Melt plastic pellets of up to 5 mm and press out at least 400 mm³/s at 45 rpm: that is this part's job, in a printer's head. Depths are below the gearbox's underside, heights above it.
- Bore: 20.5 mm down to 70 deep, 20 mm from there to 313.5, then a funnel to 10 mm over 12.5 mm.
- Pellets enter from one side, 10 to 42 deep.
- Gearbox, from its underside up: seal for a 17 shaft to 3; bearing 15 x 24 x 5 to 8; spacer, bore 12, to 19; driving wheel, bore 12 with a 4 mm key, to 32; thrust bearing 10 x 30 x 9 to 41. A screw and washer on top clamp the inner rings, spacer and wheel together.
- Torque 11 N·m, peak 22, counterclockwise seen from above. A blocked nozzle pushes up with 10 kN.
- Melt up to 280 °C, sometimes with abrasive fillers.
- 40 a year.

Fillers wear the flights, so the screw is 31CrMoV9, nitrided and polished. The ends are turned, the flights milled on five axes and the journals ground.

Fifteen turns of 20 mm lead fill the bore: six feed, five compress, four meter. The feed channel is 5.2 mm deep, which lets a 5 mm pellet in, and falls to 1.5 mm, a ratio of 3.5. The metering turns drag about 700 mm³ each, or 525 mm³/s at 45 rpm before back flow. The flights measure 19.9 mm, and a cone fills the funnel so that little melt stands still.

The feed root, 9.6 mm thick, is the weakest section. There 10 kN makes 139 MPa and 22 N·m makes 127 MPa of shear, together about 260 MPa. In sharp corners, where the root meets the flights and the collar above them, the stress would peak well over that, so the flights and the collar's underside are milled with a cutter whose own corners have a radius of 1 mm, which it leaves along the root. The program draws these corners square, and a comment in it gives the radius.

The journals step from 17 through 15 and 12 to 10 mm. The 10, 12 and 15 mm steps end 0.2 mm short of the pieces on them, so the M5 end screw clamps the stack and not the shaft.

The part in CadQuery (millimetres):

```python
"""Extruder screw. Right-handed: six turns of feed, five of compression, four of metering; above them the journals and the wheel's seat. z runs up from the nozzle's tip; the gearbox's underside is at z = 352."""

import cadquery as cq

SLIP = 0.02
LEAD_IN = 0.4  # at the upper end of each journal


CASE_Z = 352
LID_Z = 384
SCREW_D, SCREW_LEAD, SCREW_TURNS, FLIGHT, FEED_DEPTH, METER_DEPTH = 20, 20, 15, 2.4, 5.2, 1.5  # compression 3.5 : 1
THRUST_WIDE = 9
FLIGHTS_Z, FLIGHTS_D, SCREW_TOP, SCREW_TAP = 39, SCREW_D - 0.1, LID_Z + THRUST_WIDE - 0.2, 10
CASE_FLOOR = 8
WHEEL_SEAT = 12
KEY = 4
KEY_LONG = 12
KEY_X = 3.5
KEY_Z = 377.3


def screw_steps():
    """Above the flights, from the top down: thrust bearing, wheel and spacer, bearing, seal; (diameter, from, to)."""
    floor = CASE_Z + CASE_FLOOR
    levels = [SCREW_TOP, LID_Z - 0.2, floor - 0.2, floor - 5, CASE_Z]
    return list(zip((10, WHEEL_SEAT - SLIP, 15, 17), levels, levels[1:]))


def stepped(steps):
    """The half section of a shaft from its end toward its middle, each step with a lead-in."""
    return [p for d, start, end in steps for p in ((d - LEAD_IN, start), (d, start - LEAD_IN), (d, end))]


top = FLIGHTS_Z + SCREW_TURNS * SCREW_LEAD
deep, shallow = SCREW_D - 2 * FEED_DEPTH, SCREW_D - 2 * METER_DEPTH

# one turn of the groove between the flights
# its corners at the root, and the one under the collar, are drawn square: mill them with a radius of 1
inner, outer = deep / 2 - 0.5, SCREW_D / 2 + 0.5
path = cq.Wire.makeHelix(SCREW_LEAD, SCREW_LEAD, SCREW_D / 2)
groove = (
    cq.Workplane("XZ")
    .moveTo((inner + outer) / 2, 0)
    .rect(outer - inner, SCREW_LEAD - FLIGHT)
    .sweep(path, isFrenet=True)
    .val()
)
grooves = [
    groove.moved(cq.Location((0, 0, FLIGHTS_Z + (k - 0.6) * SCREW_LEAD), (0, 0, 40)))
    for k in range(SCREW_TURNS + 2)
]

blank = cq.Workplane("XY", origin=(0, 0, FLIGHTS_Z)).circle(FLIGHTS_D / 2).extrude(top - FLIGHTS_Z)
flights = cq.Workplane(obj=blank.val().cut(*grooves))

# nose, tapering root and journals: (diameter, z)
section = [
    (0, FLIGHTS_Z - 12),
    (4, FLIGHTS_Z - 12),
    (shallow, FLIGHTS_Z - 1),
    (shallow, FLIGHTS_Z + 4 * SCREW_LEAD),
    (deep, FLIGHTS_Z + 9 * SCREW_LEAD),
    (deep, top),
    (FLIGHTS_D, top),
    (FLIGHTS_D, CASE_Z),
    *stepped(screw_steps())[::-1],
    (0, SCREW_TOP),
]
root = (
    cq.Workplane("XZ")
    .polyline([(d / 2, z) for d, z in section])
    .close()
    .revolve(360, (0, 0, 0), (0, 1, 0))
)

key = cq.Workplane("YZ", origin=(KEY_X, 0, KEY_Z)).slot2D(KEY_LONG, KEY, 90).extrude(KEY)
tap = cq.Workplane("XY", origin=(0, 0, SCREW_TOP - SCREW_TAP)).circle(5 / 2).extrude(SCREW_TAP)

result = (
    flights.union(root)
    .cut(key)  # keyed shaft 12
    .cut(tap)
)
```
